The base of a bench-mounted robot is open underneath, so that a motor can be fitted. The opening needs a lid against dust and oil mist, taken off only for repairs.
- Datum: the robot's vertical axis at (0, 0); z = 0 is the table.
- The base has a recess 4.3 deep, measured up from the table. Its outline is R55.3 about (0, 0) and R10.3 about (−130, ±45), joined by tangents.
- A rubber gasket, 0.8 thick when squeezed, lies on the recess's floor.
- Six M3 threads: (−125, ±50), (−60, ±50), (43.3, ±25).
- Nothing may touch the table, or the robot would rock on its feet.
- No load but handling. 300 a year.

Under the gasket there is 4.3 − 0.8 = 3.5 mm for the lid and its screw heads. I use 3 mm sheet, which leaves 0.5 mm over the table. The heads must then be sunk: an M3 countersink takes 1.75 mm and leaves 1.25 mm of straight hole below it. In 2 mm sheet the cone would go almost right through, and the screw would pull on an edge.

The plate follows the recess with 0.3 mm of play all round, so the screws place it and not the painted edge. With 3 mm of aluminium between screws up to 106 mm apart, the gasket is pressed evenly enough.

A flat outline at 300 a year is laser work, with no tool to pay for. The six holes are drilled and countersunk in a jig, and the plate is tumbled and painted. 5052 stands up to oil and damp.

The part in build123d (millimetres):

```python
"""Bottom plate. z = 0 is its underside, which lies 0.5 above the table."""

from math import acos, atan2, cos, dist, sin, tau
from typing import NamedTuple
from build123d import *

UP = (0, 0, 1)
DOWN = (0, 0, -1)
FRONT = (1, 0, 0)
LEAD_IN = 0.5  # chamfer of bores and spigots
PITCH = {2.5: 0.45, 3: 0.5, 4: 0.7, 5: 0.8, 6: 1, 8: 1.25, 10: 1}  # M10 has the fine pitch
CLEAR = {2.5: 2.9, 3: 3.4, 4: 4.5, 5: 5.5, 6: 6.6, 8: 9}


class Holes(NamedTuple):
    """Holes that enter a finished face at spots. kind: drill, tap, ream, sink (countersunk), mill (flat floor), fit (H7, with a lead-in) or groove (in a bore)."""
    spots: list
    out: tuple
    d: float
    depth: float
    kind: str = "drill"
    above: float = 0  # metal that stands over the spot
    beyond: float = 3  # pitches that a tap's drill goes past the thread
    lead: float = LEAD_IN  # chamfer of a fit
    cone: float = 0.6  # height of the drill's point over its radius; 0 for a flat drill


PLATE_SLOT = 1.5
BOTTOM_OPENING = 45
BOTTOM_RIM = 10
BOTTOM_THICK = 3


def circle_of(d, count, phase=0.5):
    return [(d / 2 * cos(tau * (k + phase) / count), d / 2 * sin(tau * (k + phase) / count)) for k in range(count)]


def at_z(z, points):
    return [(p[0], p[1], z) for p in points]


def frame(origin, z, x=None):
    return Plane(origin, x_dir=x or (UP if z[0] else FRONT), z_dir=z).location


def arcs(circles, inset=0):
    """Start, middle and end of the arc that the band makes on each circle."""
    cs = [(x, y, r - inset) for x, y, r in circles]
    normals = [atan2(b[1] - a[1], b[0] - a[0]) - acos((a[2] - b[2]) / dist(a[:2], b[:2])) for a, b in zip(cs, cs[1:] + cs[:1])]
    found = []
    for k, (x, y, r) in enumerate(cs):
        first = normals[k - 1]
        sweep = (normals[k] - first) % tau if r > 0 else -((first - normals[k]) % tau)
        found.append([(x + r * cos(first + sweep * t), y + r * sin(first + sweep * t)) for t in (0, 0.5, 1)])
    return found


def band(circles, inset=0, on=at_z, level=0):
    parts = [on(level, arc) for arc in arcs(circles, inset)]
    return Wire([e for a, b in zip(parts, parts[1:] + parts[:1]) for e in (Edge.make_three_point_arc(*a), Edge.make_line(a[2], b[0]))])


def face_of(circles, inset=0):
    return Face(band(circles, inset))


def half_section(profile):
    return Face(Wire.make_polygon([(r, 0, z) for r, z in profile]))


def spun(profile, place=Location()):
    return place * Solid.revolve(half_section(profile), 360, Axis.Z)


def cutter(h):
    r, top = h.d / 2, h.above + 0.2
    if h.kind == "tap":
        core, end = round(h.d - PITCH[h.d] + 0.001, 2) / 2, h.depth + h.beyond * PITCH[h.d]
        side = [(r, top), (r, -h.depth), (core, -h.depth), (core, -end), (0, -end - h.cone * core)]
    elif h.kind == "ream":
        side = [(r, top), (r, -h.depth), (r - 0.1, -h.depth), (r - 0.1, -h.depth - 1), (0, -h.depth - 1 - h.cone * (r - 0.1))]
    elif h.kind == "sink":
        mouth, r = 1.15 * h.d, CLEAR[h.d] / 2
        side = [(mouth, top), (mouth, 0), (r, r - mouth), (r, -h.depth), (0, -h.depth - 0.6 * r)]
    elif h.kind == "groove":
        top, side = 0, [(r, 0), (r, -h.depth), (0, -h.depth)]
    elif h.kind == "fit":
        side = [(r + h.lead, top), (r + h.lead, 0), (r, -h.lead), (r, -h.depth), (0, -h.depth)]
    else:
        side = [(r, top), (r, -h.depth), (0, -h.depth - h.cone * r * (h.kind == "drill"))]
    return spun([(0, top), *side])


def holes(*sets):
    for h in sets:
        with Locations([frame(spot, h.out) for spot in h.spots]):
            add(cutter(h), mode=Mode.SUBTRACT)


BOTTOM_PLAN = [(0, 0, BOTTOM_OPENING + BOTTOM_RIM), (-130, BOTTOM_OPENING, BOTTOM_RIM), (-130, -BOTTOM_OPENING, BOTTOM_RIM)]
BOTTOM_SCREWS = [(x, s * (BOTTOM_OPENING + 5)) for s in (-1, 1) for x in (-125, -60)] + circle_of(2 * BOTTOM_OPENING + 10, 6)[::5]


def flat_sketch(outline, rounds=(), windows=(), slots=()):
    """rounds: (diameter, points), ..."""
    with BuildSketch() as sketch:
        add(face_of(outline))
        for window in windows:
            add(window, mode=Mode.SUBTRACT)
        for d, points in rounds:
            with Locations(points):
                Circle(d / 2, mode=Mode.SUBTRACT)
        if slots:
            with Locations(slots):
                SlotCenterToCenter(2 * PLATE_SLOT, CLEAR[4], mode=Mode.SUBTRACT)
    return sketch.sketch


def flat(sketch, thick, *drilled):
    with BuildPart() as part:
        extrude(sketch, thick, dir=UP)
        holes(*drilled)
    return part.part


BOTTOM_SINKS = Holes(at_z(0, BOTTOM_SCREWS), DOWN, 3, BOTTOM_THICK + 0.5, "sink")

result = flat(flat_sketch(BOTTOM_PLAN), BOTTOM_THICK, BOTTOM_SINKS)
```
